- Holds a resolver's stator in a motor's end shield once its angle is set. Slackened, it must let the stator turn by hand.
- Datum: the stator's rear face and the shaft's axis.
- Stator: 37 mm across, with a 0.3 mm chamfer; its winding fills the inside up to 33 mm and must not be pressed. A socket on it stands inside radius 16.5, and the plug that is pushed in later overhangs the rim, 2.3 mm above it.
- End shield: floor 0.2 mm below the stator's face, with M3 threads at radius 22, at 0, 120 and 240°.
- Room: a wall 54 mm across outside; three wire sockets between the screws, reaching in to radius 21.
- The stator is laminated, so uneven pressure could distort it.
- Vibration of a robot arm, about 100 °C. 4,000 a year.

Separate claws would press the laminated stator at three points, so I use one ring that lies on its whole rim. Once tightened, though, it presses chiefly at its three ears. The bore is 33.4 mm, which clears the winding and just passes over the socket, and the ring meets the rim over 1.5 mm all round. The outside is 39.4 mm, which stays inside the sockets.

Three ears, 8 mm wide, reach out to the screws and end at radius 26, 1 mm short of the wall. Because the stator stands 0.2 mm proud, the screws bend the ears down until their tips touch the shield. That bend is the clamping force. It has to survive many settings, so the ring is hardened spring steel, and R1 fillets ease the ears' roots.

The pressure on the stator is not even. The screws pull at radius 22 and the rim ends at 18.2, so the ring tilts at each ear, presses there on the rim's outer edge, and lifts a few hundredths of a millimetre between the ears. In this it is little better than claws, so the screws must be tightened to no more than 0.5 N m. Each then pulls about 0.5 / (0.2 × 0.003) = 830 N. The sheets yield at roughly 300 MPa, so under the 8 mm of an ear their edge gives way until the ring bears on a strip of at most 830 / (8 × 300) = 0.35 mm. The ring tilts by no more than 0.2 mm in the 7.8 mm from the rim's edge to the ear's tip, so the dent is at most 0.35 × 0.2 / 7.8 = 0.01 mm deep. That limits the damage to a mark, but does not make the pressure even. Whether it distorts the stator is still open: on the first motors, the resolver's error over a turn must be measured with the screws at 0.2 and at 0.5 N m. If it grows, the torque must come down.

It is 2 mm thick and so lies under the plug. The part is flat, so it is laser-cut from strip, tumbled to take off the burrs and blackened. Holes of 3.4 mm pass the screws.

CAD program (FreeCAD, mm):

```python
"""Clamp ring. It lies on the rim of the resolver's stator; tightened, it presses there chiefly at its ears, whose tips bear on the end shield."""

import math
import FreeCAD as App
import Part
from FreeCAD import Vector

M3_CLEAR = 3.4
THIRDS = (0, 120, 240)
CLAMP_R = 22
CLAMP_RING_BORE, CLAMP_RING_D, CLAMP_RING_T, CLAMP_EAR_W = 33.4, 39.4, 2, 8


def polar(r, degrees):
    return r * math.cos(math.radians(degrees)), r * math.sin(math.radians(degrees))


def on_circle(r, angles, z=0):
    return [Vector(*polar(r, a), z) for a in angles]


# An ear along +x, from inside the ring's rim to its round tip
x0, w = CLAMP_RING_BORE / 2, CLAMP_EAR_W / 2
a, b, c, d = Vector(x0, -w, 0), Vector(CLAMP_R, -w, 0), Vector(CLAMP_R, w, 0), Vector(x0, w, 0)
outline = Part.Wire([
    Part.makeLine(a, b),
    Part.Arc(b, Vector(CLAMP_R + w, 0, 0), c).toShape(),
    Part.makeLine(c, d),
    Part.makeLine(d, a),
])
ear = Part.Face(outline).extrude(Vector(0, 0, CLAMP_RING_T))
ears = [ear.rotated(Vector(0, 0, 0), Vector(0, 0, 1), angle) for angle in THIRDS]

ring = Part.makeCylinder(CLAMP_RING_D / 2, CLAMP_RING_T).fuse(ears).removeSplitter()

# The upright edges where the ears meet the rim
corners = [e for e in ring.Edges
           if abs(math.hypot(e.CenterOfMass.x, e.CenterOfMass.y) - CLAMP_RING_D / 2) < 0.01
           and e.BoundBox.ZLength > CLAMP_RING_T / 2]
ring = ring.makeFillet(CLAMP_RING_T / 2, corners)

holes = [Part.makeCylinder(M3_CLEAR / 2, CLAMP_RING_T + 2, p) for p in on_circle(CLAMP_R, THIRDS, -1)]
bore = Part.makeCylinder(CLAMP_RING_BORE / 2, CLAMP_RING_T + 2, Vector(0, 0, -1))

result = ring.cut([bore] + holes)
Part.show(result)
```
